The shaft of a small stepper motor carries two toothed steel cores with a brittle ring magnet between them, and drives a pulley with up to 0.4 N m. Counting back from the mounting face: a bearing (5 mm bore) from 0 to 5 mm, a core from 9.225 to 18.225 mm, the magnet (6 mm bore, 2.5 mm thick) midway between the cores, the second core from 20.775 to 29.775 mm, and a second bearing from 32.05 to 37.05 mm, with the motor's rear face at 40 mm. The cores have 5.035 mm bores and are pressed on, one from each end; the pulley needs a plain round 5 mm h7 end reaching 24 mm in front of the face, and a belt pulls 28 N at 20 mm; 500,000 a year.

A magnetic shaft would carry the magnet's flux straight from one core to the other, so the material is stainless 303, which also turns well.

The belt's moment at the front bearing's middle is 28 × 22.5 = 630 N mm, or 51 MPa at 5 mm, so the pulley's diameter can run nearly the whole length.

Small steps sort the fits. The bearing seats are 5.005 mm, and the cores slide over them with 0.03 mm to spare. A cone 0.5 mm long leads each core on to its own seat of 5.05 mm, where it grips by 0.015 mm. Both stop on a collar 5.8 mm across and 2.55 mm long. It fits inside the magnet and is 0.05 mm longer, so pressing never squeezes the magnet, and there is room for glue.

Drawn bar of 6 mm is turned on both sides of the collar to 0.2 mm over the finished diameters, cut, faced to 62 mm and chamfered 0.5 mm at both ends; grinding takes 0.1 mm off the radius, which leaves chamfers of 0.4 mm. One stepped wheel then grinds all the diameters together, which keeps them on one axis.

CAD program (build123d, mm):

```python
"""Shaft."""

from build123d import *

LENGTH = 40
SHAFT_D, SHAFT_OUT = 5, 24
SHAFT_L = 62
SHAFT_CHAMFER = 0.4
BEARING_SEAT_D = SHAFT_D + 0.005  # k5: the inner rings are pressed on
CORE_SEAT_D, SEAT_LEAD_IN = 5.05, 0.5  # the cores slip over the bearing seats, run up a cone, and grip only here
COLLAR_D = 5.8  # both cores stop on it, so that the press never loads the magnet
SHEET = 0.5
STATOR_SHEETS = 46
STACK = STATOR_SHEETS * SHEET
CORE_SHEETS = 18
CORE_L = CORE_SHEETS * SHEET
MAGNET_T = 2.5
COLLAR_L = MAGNET_T + 0.05  # leaves the magnet its glue
REAR_H = 9
MIDDLE_Z = REAR_H + STACK / 2
REAR_CORE_Z = MIDDLE_Z - COLLAR_L / 2 - CORE_L
FRONT_CORE_Z = MIDDLE_Z + COLLAR_L / 2
SHAFT_Z = LENGTH + SHAFT_OUT - SHAFT_L


def shaft_steps():
    """The ground outline, (radius, z) from the rear end: bearing seat, core seat, collar, core seat, bearing seat, and the NEMA 17 end, 5 h7."""
    core_from, collar_to, flange = REAR_CORE_Z - SHAFT_Z, FRONT_CORE_Z - SHAFT_Z, LENGTH - SHAFT_Z
    collar_from, core_to = core_from + CORE_L, collar_to + CORE_L
    return [(BEARING_SEAT_D / 2, 0), (BEARING_SEAT_D / 2, core_from - SEAT_LEAD_IN), (CORE_SEAT_D / 2, core_from),
            (CORE_SEAT_D / 2, collar_from), (COLLAR_D / 2, collar_from), (COLLAR_D / 2, collar_to), (CORE_SEAT_D / 2, collar_to), (CORE_SEAT_D / 2, core_to),
            (BEARING_SEAT_D / 2, core_to + SEAT_LEAD_IN), (BEARING_SEAT_D / 2, flange), (SHAFT_D / 2, flange + SEAT_LEAD_IN), (SHAFT_D / 2, SHAFT_L)]


with BuildPart() as shaft:
    with BuildSketch(Plane.XZ):
        Polygon((0, 0), *shaft_steps(), (0, SHAFT_L), align=None)
    revolve(axis=Axis.Z)
    rims = shaft.edges().filter_by(GeomType.CIRCLE).sort_by(Axis.Z)
    chamfer([rims[0], rims[-1]], SHAFT_CHAMFER)

result = shaft.part
```
